One end of a catapult's air cylinder needs a cap that lets air in and a rope out. The datum is the tube's end face and axis. The tube is 120 outside and 110 inside, with 9 mm screw holes 12 mm in from its end: one at each side and two 45° below. A loose liner of 100 bore starts 24.3 mm in, and the seal must be made there with a 90 x 5 O-ring. A 6 mm rope leaves on the axis through a pressed-in gland, 12 mm across and 20 long. Air enters by an aluminium nipple, 40 outside and 30 inside, welded on below the rope. Two aluminium pulley cheeks are welded on outside, 20.5 mm either side of centre and down to 5 below the axis. Pressure is 10 bar; the pulley, 41 above the axis, pulls toward the tube with up to 15.7 kN. Forty a year.

The cap is round and sealed, with parts welded to it, so it is turned from 6061 bar, which welds to cheeks and nipple.

A flange 126 mm across and 20 thick bears on the tube's end and takes the pulley's pull directly. Behind it a 109 mm spigot fills the tube and carries four M8 threads for the screws. A 99.6 mm nose then enters the liner for nearly 20 mm, with a 6 mm groove for the O-ring. The ring thus seals beyond the screw holes and passes them without touching on its way in.

The 30 mm air port is drilled at a slant, from 33 mm below the axis outside to 26 inside. Straight in at 33, it would cut into the groove. Straight in at 26, the nipple's outside would touch the gland's bore and leave no room to weld. As drilled, just over 3 mm of wall remains under the groove. The gland's bore is reamed right through at 12 mm.

CAD program (build123d, mm):

```python
"""Inlet cap."""

from collections import namedtuple
from build123d import *

PITCHES = {3: 0.5, 4: 0.7, 5: 0.8, 6: 1, 8: 1.25, 10: 1.5, 12: 1.75, 16: 2, 20: 2.5, 42: 2}
RAIL_D = 120
BORE = 100
SEAL_ROOT, SEAL_W, SEAL_SPIGOT, CAP_T, CAP_REACH, GLAND_D = BORE - 8.6, 6, 20, 20, (24, 66), 12
INLET_CAP, CUSHION_CAP = (([(BORE - 0.4, -reach - SEAL_SPIGOT, -reach), (109, -reach, 0), (126, 0, CAP_T)], [(GLAND_D, -reach - SEAL_SPIGOT, CAP_T)]) for reach in CAP_REACH)
INLET_GROOVE, CUSHION_GROOVE = ((SEAL_ROOT, -reach - 8 - SEAL_W, -reach - 8) for reach in CAP_REACH)
CAP_SCREW_Z = -12
CAP_SCREW_ANGLES = (0, 180, 225, 315)
PORT_D = 30
PORT_DROP = 33
INNER_DROP = 26
CUT = Mode.SUBTRACT
Drilled = namedtuple("Drilled", "at along d depth thread sink", defaults=[0, 0])  # thread: its length, in a tapped hole; sink: across its countersink


def radial(angles, radius, z, d, depth, thread=0):
    return [Drilled((*polar(radius, a), z), (*polar(-1, a), 0), d, depth, thread) for a in angles]


CAP_HOLES = radial(CAP_SCREW_ANGLES, INLET_CAP[0][1][0] / 2, CAP_SCREW_Z, 8, 18, 14)
PORT_WAY = Vector(0, PORT_DROP - INNER_DROP, -CAP_T - CAP_REACH[0] - SEAL_SPIGOT).normalized()
INLET_CAP_HOLES = [*CAP_HOLES, Drilled(tuple(Vector(0, -PORT_DROP, CAP_T) - PORT_WAY * 2), tuple(PORT_WAY), PORT_D, 80)]


def outline(corners, plane=Plane.XY):
    """A sketch through corners (u, v) or (u, v, radius)."""
    with BuildSketch(plane) as sketch:
        Polygon(*[c[:2] for c in corners], align=None)
        for corner in corners:
            if len(corner) > 2:
                fillet(sketch.vertices().sort_by_distance((*corner[:2], 0))[0], corner[2])
    return sketch.sketch


def rod(start, end, d, mode=Mode.ADD):
    """A round boss or hole from one point to another."""
    run = Vector(end) - Vector(start)
    add(Solid.make_cylinder(d / 2, run.length, Plane(start, z_dir=run)), mode=mode)


def drill(holes):
    for hole in holes:
        at, along = Vector(hole.at), Vector(hole.along)
        if hole.thread:
            rod(at, at + along * hole.thread, hole.d, CUT)
        if hole.depth > hole.thread:
            rod(at, at + along * hole.depth, hole.d - (PITCHES[hole.d] if hole.thread else 0), CUT)
        if hole.sink:
            add(Solid.make_cone(hole.sink / 2, hole.d / 2, (hole.sink - hole.d) / 2, Plane(at, z_dir=along)), mode=CUT)


def contour(steps, inside=False, lead=0.3):
    """(radius, z) along turned steps, with a lead-in chamfer on each exposed corner."""
    way, points = -1 if inside else 1, []
    for k, (d, start, end) in enumerate(steps):
        before, after = (min(max(way * (d - steps[j][0]) / 2, 0), lead) if 0 <= j < len(steps) else lead for j in (k - 1, k + 1))
        points += [(d / 2 - way * before, start), (d / 2, start + lead * bool(before)), (d / 2, end - lead * bool(after)), (d / 2 - way * after, end)]
    return list(dict.fromkeys((round(r, 3), round(z, 3)) for r, z in points))


def turn(outside, inside=()):
    """Revolves outer and inner steps about Z."""
    bore = contour(inside, True) if inside else [(0, outside[0][1]), (0, outside[-1][2])]
    revolve(outline(contour(outside) + bore[::-1], Plane.XZ), Axis.Z)


def sleeve(outer, inner, start, end, mode=Mode.ADD):
    revolve(outline([(inner / 2, start), (outer / 2, start), (outer / 2, end), (inner / 2, end)], Plane.XZ), Axis.Z, mode=mode)


steps = INLET_CAP
groove = INLET_GROOVE
holes = INLET_CAP_HOLES

with BuildPart() as cap:
    turn(*steps)
    sleeve(RAIL_D, *groove, CUT)
    drill(holes)

result = cap.part
```
